Half of the housing for a small gearmotor in a toy robot; children should see the gears turn. The datum is where the output axis crosses the motor's axis, in the plane where the halves meet. Going back from it, a carrier's 15.2 mm journal lies at 8 to 11.3 mm, and a greased ring gear of 18.4 mm at 12.25 to 26.4 mm, with a 3 mm key reaching 12 mm below the axis. The motor's face is at 27.6 mm; its can is 20.1 high, 15.1 across and 25 long. A 3 mm thick fuse under the can gets hot. The carrier's flange, 16.8 mm across, reaches from the journal to 12.2 mm, and the 8.6 mm hub of the ring gear's end plate fills the gap to the motor's face. An 8.8 mm output hub leaves through the side; the 15.2 mm mitre gear on it bears on that wall.

Pegs of 7.1 mm enter the outer face, 11 mm from the joint, at 8.3 mm ahead and 71.7 mm behind, both 10 mm below the axis. The output stalls at 0.12 N m. Yearly need: 40,000.

The gears must show, and the shell has to stand pegs, screws and grease. That points to clear ABS, since PC tends to craze there. It is moulded with 1.5 mm walls, and every rib stands in the opening direction, so there are no slides.

Cross ribs hold each part on the motor's axis: two for the can, a bulkhead at its face, one round the ring gear and a 2.9 mm wide bearing for the journal. The ring's key sits in a slot in its rib. At stall it presses with 0.12 / 0.0106 = 11 N, about 3 MPa on a 1.2 mm rib.

The fuse rests on a rib under its legs, and the wall below is set back by 0.5 mm, which leaves an air gap. The output hub turns in a 9 mm hole in the side wall. Tubes continue the peg holes to the joint. Two screw bosses end in 1.5 mm spigots that locate the other half.

The part in CadQuery (millimetres):

```python
"""Module case. The right half: its screw bosses end in spigots that set the cover.

The origin is the datum: x runs ahead along the motor's axis, y up; the joint is at z = 0, and this half on its -z side.
Right, left, NOSE, FRONT and REAR are named from the robot, whose front is at -x, behind the datum.
"""

import cadquery as cq
from math import radians, sqrt, tan

GRID = 10
DRAFT, FINE_DRAFT = 1, 0.6
BORE = 7
MOUTH, MOUTH_DEEP, MOUTH_DRAFT = 8, 1, 3
LAND_L = 2.8
SLIP = 0.1
REAR_X = 50
SPUR_MODULE, RED_TEETH, BLUE_TEETH = 1, 20, 40
MODULE_X = REAR_X - sqrt((SPUR_MODULE * (RED_TEETH + BLUE_TEETH) / 2) ** 2 - GRID**2)
MODULE_W, MODULE_WALL, MODULE_CHAMFER = 22, 1.5, 4
MODULE_PEG_X = (-50, 30)
MODULE_NOSE, MODULE_FRONT, MODULE_REAR = -55 - MODULE_X, -45 - MODULE_X, 40 - MODULE_X
MODULE_TOP, MODULE_STEP, MODULE_BOTTOM = 12, -5, -15
MODULE_SCREWS = [(-59.8, -5), (11.4, 3.5)]
FUSE_T = 3
FUSE_LEG = 0.5
FUSE_REST, FUSE_RELIEF, FUSE_RELIEF_REACH = 23, 0.5, 7  # a tripped fuse is hot: it rests on its legs, this far behind the motor's face, and the wall is set back under it
RIB, BULKHEAD = 1.2, 1.2
SEAT_PLAY = 0.05
DC_MOTOR_D = 20.1  # can diameter
DC_MOTOR_FLATS = [15.1]  # thickness over the can's flats; none if it is round
DC_MOTOR_BODY = 25  # length of the can and its end cap
FUSE_Y = -(DC_MOTOR_D + FUSE_T) / 2
MOTOR_RIBS = (4, 12.4)  # behind the motor's face
PLANET_W = 3
CARRIER_T = 1.5
GAP = 0.2
RUN_PLAY = 0.2  # on the diameter of every plain bearing
THRUST_GAP, MITRE_PLAY = 0.05, 0.3  # each mitre gear is in mesh this far from the face that takes its thrust; its end play lies on the other side
STAGE = PLANET_W + CARRIER_T + 2 * GAP
RING_D, RING_LUG_W, RING_LUG_R = 18.4, 3, 12
PLATE_T = 1
PLATE_HUB = 8.6
BEVEL_HEEL = 8
BEVEL_D = 15.2
JOURNAL_L = 3.3
FLANGE_T = 0.9
OUTPUT_D = 8.8
CARRIER_FACE = -BEVEL_HEEL - JOURNAL_L - FLANGE_T
STAGE_X = [CARRIER_FACE - GAP - PLANET_W - k * STAGE for k in (2, 1, 0)]  # motor side of each stage's planets
RING_X, RING_END = STAGE_X[0] - GAP - PLATE_T, CARRIER_FACE - THRUST_GAP
MOTOR_X = RING_X - BULKHEAD
PILOT = 1.7
BOSS_D = 4.4
SCREW_L = 9.5
MODULE_SCREW_Z, SPIGOT_H = 3.5, 1.5


def lean(height, angle=DRAFT):
    """What a drafted wall gives up over this height."""
    return height * tan(radians(angle))


def post(d, foot, tip, draft=DRAFT):
    """A drafted post along z that is d across at its tip."""
    height = abs(tip - foot)
    cone = cq.Solid.makeCone(d / 2 + lean(height, draft), d / 2, height, cq.Vector(0, 0, foot), cq.Vector(0, 0, tip - foot))
    return cq.Workplane(obj=cone)


def pin(d, start, end):
    """A round pin on the motor's axis."""
    return cq.Workplane("YZ", origin=(start, 0, 0)).circle(d / 2).extrude(end - start)


def pilot(mouth, bottom):
    """The drafted hole that a screw forms its thread in."""
    return post(PILOT - lean(abs(mouth - bottom), FINE_DRAFT), mouth, bottom, FINE_DRAFT)


def slab(length, width, foot, tip, draft=DRAFT):
    """A drafted block along z that is length x width at its foot."""
    return cq.Workplane("XY", origin=(0, 0, foot)).rect(length, width).extrude(tip - foot, taper=draft)


def kit_socket(deep):
    """The kit's hole, into the face at z = 0: a mouth, a drafted lead, and a straight land that grips."""
    r, mouth, flare = BORE / 2, MOUTH / 2, lean(MOUTH_DEEP, MOUTH_DRAFT)
    wall = [(mouth + flare, MOUTH_DEEP), (mouth - flare, -MOUTH_DEEP), (r + lean(deep - LAND_L - MOUTH_DEEP), -MOUTH_DEEP), (r, LAND_L - deep), (r, -deep)]
    return cq.Workplane("XZ").polyline([(0, MOUTH_DEEP), *wall, (0, -deep)]).close().revolve(360, (0, 0, 0), (0, 1, 0))


def module_outline(inset):
    """The module's side view, set in by this much all round."""
    nose, front, rear = MODULE_NOSE + inset, MODULE_FRONT + inset, MODULE_REAR - inset
    top, step, bottom = MODULE_TOP - inset, MODULE_STEP - inset, MODULE_BOTTOM + inset
    return [(nose, bottom), (rear, bottom), (rear, top), (front, top), (front, step), (nose, step)]


def module_half(way, wall=0.0):
    """The outside of one half of the module, or with a wall the room in it. way: 1 the left half, -1 the right."""
    side = MODULE_W / 2 - wall
    corner = MODULE_TOP + MODULE_W / 2 - MODULE_CHAMFER - wall * sqrt(2)
    half = (
        cq.Workplane("XY")
        .polyline(module_outline(wall))
        .close()
        .workplane(offset=way * side)
        .polyline(module_outline(wall + lean(side)))
        .close()
        .loft(ruled=True)
    )
    reach = side + 1
    chamfer = (
        cq.Workplane("YZ")
        .polyline([(corner, 0), (corner, way * reach), (corner - reach, way * reach)])
        .close()
        .extrude(100, both=True)
    )
    return half.cut(chamfer)


def motor_can(more=0.0):
    """The motor's can, back from its face, its flats toward z."""
    face = cq.Workplane("YZ", origin=(MOTOR_X, 0, 0))
    length = DC_MOTOR_BODY + 2 * more
    flats = face.rect(2 * DC_MOTOR_D, DC_MOTOR_FLATS[0] + 2 * more).extrude(-length, combine=False)
    return pin(DC_MOTOR_D + 2 * more, MOTOR_X, MOTOR_X - length).intersect(flats)


def gear_room():
    """What motor, ring gear and last carrier take out of the module's ribs."""
    lug = (
        cq.Workplane("XY")
        .box(RING_END - RING_X, RING_LUG_R, RING_LUG_W + 2 * SEAT_PLAY, centered=(True, False, True))
        .translate(((RING_X + RING_END) / 2, -RING_LUG_R - GAP, 0))
    )
    return (
        motor_can(SEAT_PLAY)
        .union(pin(PLATE_HUB + RUN_PLAY, MOTOR_X - 1, RING_X + 1))
        .union(pin(RING_D + 2 * SEAT_PLAY, RING_X, CARRIER_FACE + FLANGE_T + MITRE_PLAY))
        .union(pin(BEVEL_D + RUN_PLAY, RING_END, 0))
        .union(lug)
    )


def module_sockets(way):
    """The two peg holes and the bearing of the output."""
    side = MODULE_W / 2
    sockets = post(OUTPUT_D + RUN_PLAY, side, side - MODULE_WALL, MOUTH_DRAFT)
    for x in MODULE_PEG_X:
        sockets = sockets.union(kit_socket(side / 2).translate((x - MODULE_X, -GRID, side)))
    return sockets.mirror("XY") if way < 0 else sockets


def fuse_relief(way):
    """The air gap in the wall under the fuse, from rib to rib"""
    return slab(FUSE_REST - MOTOR_RIBS[-1], 2 * FUSE_RELIEF, 0, way * FUSE_RELIEF_REACH).translate(
        (MOTOR_X - (MOTOR_RIBS[-1] + FUSE_REST) / 2, MODULE_BOTTOM + MODULE_WALL, 0)
    )


def module_shell(way):
    """What both halves share: walls, ribs, bearings and peg tubes."""
    floor = way * (MODULE_W / 2 - MODULE_WALL / 2)
    spread = 2 * lean(abs(floor), FINE_DRAFT)
    bearing = JOURNAL_L - MITRE_PLAY - SLIP
    ribs = [*[(MOTOR_X - back, RIB) for back in MOTOR_RIBS], (MOTOR_X + BULKHEAD / 2, BULKHEAD - GAP), ((RING_X + RING_END) / 2, RIB), (-BEVEL_HEEL - SLIP - bearing / 2, bearing)]

    inside = cq.Workplane("XY")
    for x, thick in ribs:
        inside = inside.union(slab(thick + spread, 40, floor, 0, FINE_DRAFT).translate((x, 0, 0)))
    # behind the motor's end cap, below the lead
    inside = inside.union(
        slab(RIB, -MODULE_BOTTOM, floor, way * 4.5, FINE_DRAFT).translate(
            (MOTOR_X - DC_MOTOR_BODY - RIB / 2 - 2 * SEAT_PLAY, MODULE_BOTTOM / 2, 0)
        )
    )
    # under the fuse's legs, keeps it against the can
    inside = inside.union(
        slab(RIB + spread, FUSE_T, floor, 0, FINE_DRAFT).translate(
            (MOTOR_X - FUSE_REST, FUSE_Y - FUSE_LEG / 2 - FUSE_T / 2, 0)
        )
    )
    inside = inside.cut(gear_room())
    for x in MODULE_PEG_X:
        place = (x - MODULE_X, -GRID, 0)
        inside = inside.union(post(GRID - 0.5, floor, 0).translate(place))
        inside = inside.cut(post(BORE + GAP / 2, 0, way * MODULE_W / 4).translate(place))
    inside = inside.intersect(module_half(way, MODULE_WALL / 2))

    return (
        module_half(way)
        .cut(module_half(way, MODULE_WALL))
        .cut(fuse_relief(way))
        .union(inside)
        .cut(module_sockets(way))
    )


case = module_shell(-1)
for x, y in MODULE_SCREWS:
    case = (
        case.union(post(BOSS_D + 0.4, 0.5 - MODULE_W / 2, 0).translate((x, y, 0)))
        .union(post(BOSS_D - 0.15, 0, SPIGOT_H, MOUTH_DRAFT).translate((x, y, 0)))
        .cut(pilot(SPIGOT_H, MODULE_SCREW_Z - SCREW_L - 1.5).translate((x, y, 0)))
    )

result = case
```
